Two equal cams on one camshaft compress the closing spring of a circuit breaker, then take its energy back to close the contacts. Design the cam; we need 6,000 a year.

Datum is the camshaft's axis: y rearward, z up, turning from rear towards up. The seat is 19.98 mm in diameter, with a flat 8.18 mm from the axis that looks up at 0°.

The follower is a roller of 16 mm diameter, 8 wide, on an arm of 42 mm. The arm pivots at (58, −8), and the roller lies below the line to that pivot. Its centre must go from 28 mm off the axis at 0° to 48 mm at 221°, and back by 360°. Each roller's force rises from about 650 to 1,400 N.

Charging torque for the pair should stay even, at 12 N m or less. At 229° a latch holds the shaft and wants under 10 N m. The contacts need most torque from 300° to 350°. Life is 12,000 turns, greased.

Even torque means that the slope must fall as the spring stiffens. The rise is steepest near its start, at 0.14 mm per degree, and ends near 0.07, just before the crest. There the pair takes 2,750 N × 4.2 mm/rad = 11.5 N m.

Past the crest the fall begins gently, so the latch at 229° holds only about 7 N m. It is steepest near 332°, at 0.36 mm per degree, which gives about 35 N m where the contacts need it. The fall then eases smoothly into the next rise, so energy left over runs back into the spring without a blow.

The rim lies 20 to 40 mm from the axis. At 5 mm thickness the contact pressure on the crest is about 1,300 MPa, which needs a hard surface: 16MnCr5, case hardened. Fine blanking gives a smooth, square edge for the roller and cuts the flatted bore with it, so each cam has the right phase.

The model, in build123d:

```python
"""Charging cam. Its fall runs out smoothly into the rise, so that what a closing leaves over goes back into the spring without a blow.

Drawn flat about the camshaft's axis, as the cam stands at 0 degrees: the model's x looks rearward (the brief's y) and its y up (the brief's z).
CAMSHAFT and ROCKER are points y + zj from the breaker's own origin; only the way from one to the other shapes the cam."""

import cmath
import math
from build123d import *

def polar(radius, angle):
    return cmath.rect(radius, math.radians(angle))


def heading(p):
    return math.degrees(cmath.phase(p))


def meet(a, from_a, b, from_b, hand):
    """The point at these distances from a and b, left (1) or right (-1) of the line from a to b."""
    span = abs(b - a)
    return a + polar(from_a, heading(b - a) + hand * math.degrees(math.acos((from_a**2 + span**2 - from_b**2) / (2 * from_a * span))))


CAMSHAFT = 8 + 86j
CAM_SEAT = 20
CAM_FLAT = 8.2
CAM_T = 5
ROLLER_D = 16
CREST = 221
CHARGE_PITCH = (28, 48)
RISE = ((0, 0), (12, 0.14), (55, 0.105), (125, 0.085), (207, 0.072), (CREST, 0))  # charging takes an even 11.5 N m
FALL = ((CREST, 0), (225, 0.044), (231, 0.044), (240, 0.06), (286, 0.07), (298, 0.17), (314, 0.31), (332, 0.38), (350, 0.16), (360, 0))  # 7 N m on the latch, up to 37 as the contacts are pressed shut
ROCKER = 66 + 78j
ROCKER_ARM = 42


def travelled(law, angle):
    """The share of its travel that a cam's law has given at this camshaft angle."""
    def travel(end):
        runs = [(min(max(end - a, 0), b - a), rate, (after - rate) / (b - a)) for (a, rate), (b, after) in zip(law, law[1:])]
        return sum(run * (rate + gain * run / 2) for run, rate, gain in runs)

    return travel(angle) / travel(360)


def charge_roller(angle):
    """The rocker's roller at this camshaft angle."""
    low, high = CHARGE_PITCH
    return meet(CAMSHAFT, low + (high - low) * (travelled(RISE, angle) - travelled(FALL, angle)), ROCKER, ROCKER_ARM, -1)


def cam_point(roller, angle, play=0):
    """The point of a cam that bears the roller at this camshaft angle."""
    before, here, after = ((roller(a) - CAMSHAFT) * polar(1, -a) for a in (angle - 0.01, angle, angle + 0.01))
    return here + polar(ROLLER_D / 2 + play, heading(after - before) - 90)


CUT = Mode.SUBTRACT


def uv(p):
    return (p.real, p.imag) if isinstance(p, (complex, int, float)) else tuple(p[:2])


def flatted(d, flat):
    """A circle with a flat on top, this far from its centre."""
    with BuildSketch(mode=Mode.PRIVATE) as sketch:
        Circle(d / 2)
        with Locations((0, flat + d / 2)):
            Rectangle(d, d, mode=CUT)
    return sketch.sketch


def plate(thickness, shapes, *holes):
    """A flat piece on z = 0."""
    with BuildPart() as part:
        for shape in shapes:
            extrude(shape, thickness, dir=(0, 0, 1))
        for hole in holes:
            extrude(hole, thickness, dir=(0, 0, 1), mode=CUT)
    return part.part


with BuildSketch() as cam:
    with BuildLine():
        for first, last in ((0, CREST), (CREST, 360)):
            Spline(*(uv(cam_point(charge_roller, (first + (last - first) * k / 56) % 360)) for k in range(57)))
    make_face()

result = plate(CAM_T, [cam.sketch], flatted(CAM_SEAT, CAM_FLAT))
```
